A spring throws this seat up 14 mm. It first knocks a lid open, then launches a 2.6 g toy pilot, 16 mm wide and 15.4 deep. We need 100,000 a year.

Datum: the stem bore's axis (y backward) and the well's floor (z up). The well spans x ±10.4, y -6.9 to 14.7 at its mouth, and is 8.4 deep; at its floor each wall stands 0.15 further in, and meets the floor with a radius of 0.8. The bore is 9.2 mm at the floor and narrows to 8.65 at z -26.3. There the spring stands round a 4.2 mm pin: 5.5 mm outside, 41.5 free, 0.16 N/mm.

In front, a slot 4.2 mm wide holds the latch. Its claw's tip is at y -6.95, underside z -22. Its hub, 4.4 mm across at y -7.3, z -7.1, ends the stroke.

The lid's rim passes over x ±8.3 at y 20 to 22, z 9.2. Notches in the well's back wall, x 7.15 to 9.45, open above z 5. The lid hinges at y 26.3, z 12.7.

Everything here slides, so I choose acetal, which runs smoothly in a plastic frame. It is moulded in one piece.

The seat is an open-fronted tray, 20 mm wide, with 0.26 mm to the well's wall at each side and 0.13 mm to the radius at the wall's foot. Inside it is 17 mm wide, so the pilot lies loose. The hollow stem below tapers with its bore: 8.9 mm at the top and 0.3 mm of play when cocked. The play grows as the seat rises, so it cannot bind. The spring pushes inside the stem, against the tray's floor, with about 2.3 N.

A catch 3.5 mm wide at the stem's foot reaches 1.35 mm under the claw. Its top sits 14 mm below the latch's hub, which it strikes at the end of the stroke.

Two tails, about 1.75 mm wide and 3.4 high at their roots, pass through the notches and end under the lid's rim. They push only 4 to 6 mm from the hinge, so a short rise flings the lid wide.

The part in CadQuery (millimetres):

```python
"""Ejector seat. Its two tails lie under the lid's rim: it throws the lid open, and is free only when the lid is out of the pilot's way.
The origin is that of the whole toy: the stem's axis stands at y -6.3, and the well's floor lies at z 147.8."""

from math import radians, tan
import cadquery as cq

THIN_WALL = 1.4
DRAFT, RIB_DRAFT = 1, 0.6
HEAD_BASE = 157
WELL, WELL_Z = (10.4, -13.2, 8.4), (147.8, 156.2)  # inside: half width, front, back
STEM_Y = -6.3
STEM_D = 8.6
STEM_BOTTOM = 122
SEAT_Z, SEAT_FRONT, SPRING_FLOOR, CATCH_TOP, CATCH_TIP = 148.2, -11, 121.5, 124.5, -14.6
LATCH_W = 4
SEAT_TAIL_X, SEAT_TAIL_END, SEAT_TAIL_H = (7.35, 9.25), 16.1, 3.4
SPRINGS = {"ejector": (5.5, 0.45, 20, 41.5, SEAT_Z - SPRING_FLOOR)}
SIDES = (1, -1)  # left and right


def pad(half_width, front, back, start, end, draft, corner):
    """A drafted upright block with round corners. It narrows toward the end by the draft, or widens if that is negative."""
    sketch = cq.Sketch().rect(2 * half_width, back - front).vertices().fillet(corner)
    return (
        cq.Workplane("XY", origin=(0, (front + back) / 2, start))
        .placeSketch(sketch)
        .extrude(end - start, taper=draft)
    )


def peg(d, length, draft=RIB_DRAFT):
    """A boss or a cored hole down from the seat, d across where it starts."""
    end_radius = d / 2 - length * tan(radians(draft))
    return cq.Workplane(
        obj=cq.Solid.makeCone(d / 2, end_radius, length, cq.Vector(0, STEM_Y, SEAT_Z), cq.Vector(0, 0, -1))
    )


def catch_width():
    top = LATCH_W / 2
    bottom = top - (SEAT_Z - STEM_BOTTOM) * tan(radians(RIB_DRAFT))
    return (
        cq.Workplane("XZ", origin=(0, STEM_Y, 0))
        .polyline([(-bottom, STEM_BOTTOM), (bottom, STEM_BOTTOM), (top, SEAT_Z), (-top, SEAT_Z)])
        .close()
        .extrude(STEM_Y - CATCH_TIP + 1)
    )


def seat_catch():
    """The rib down the stem's front, and the catch at its foot."""
    stem = STEM_Y - STEM_D / 2
    side = [(stem + 1, SEAT_Z), (SEAT_FRONT, SEAT_Z), (SEAT_FRONT - 0.3, CATCH_TOP), (CATCH_TIP, CATCH_TOP), (CATCH_TIP, CATCH_TOP - 0.9), (CATCH_TIP + 1.1, STEM_BOTTOM), (stem + 1.2, STEM_BOTTOM)]
    return cq.Workplane("YZ").polyline(side).close().extrude(LATCH_W, both=True).intersect(catch_width())


def tail_width(start, top):
    end = SEAT_TAIL_END + 0.1
    x0, x1 = SEAT_TAIL_X
    return (
        cq.Workplane("XY", origin=(0, 0, SEAT_Z))
        .pushPoints([(side * (x0 + x1) / 2, (start + end) / 2) for side in SIDES])
        .rect(x1 - x0, end - start)
        .extrude(top - SEAT_Z, taper=RIB_DRAFT)
    )


half, back, pan = WELL[0] - 0.4, WELL[2] - 0.4, SEAT_Z + THIN_WALL
tail = [(back - 1, SEAT_Z), (back + 0.02, SEAT_Z), (back + 0.1, HEAD_BASE - SEAT_TAIL_H), (SEAT_TAIL_END + 1, HEAD_BASE - SEAT_TAIL_H + 1), (SEAT_TAIL_END + 1, HEAD_BASE), (back - 1, HEAD_BASE)]
tails = (
    cq.Workplane("YZ")
    .polyline(tail)
    .close()
    .extrude(half, both=True)
    .intersect(tail_width(back - 1.2, HEAD_BASE + 1))
)

seat = (
    pad(half, SEAT_FRONT, back, SEAT_Z, WELL_Z[1] + 3, DRAFT, 1.6)
    .cut(pad(half - 1.5, SEAT_FRONT - 3, back - 1.5, pan, WELL_Z[1] + 4, -DRAFT, 1))
    .union(peg(STEM_D + 0.3, SEAT_Z - STEM_BOTTOM))
    .union(seat_catch())
    .union(tails)
    .cut(peg(SPRINGS["ejector"][0] + 0.2, SEAT_Z - STEM_BOTTOM, -RIB_DRAFT))
)

result = seat
```
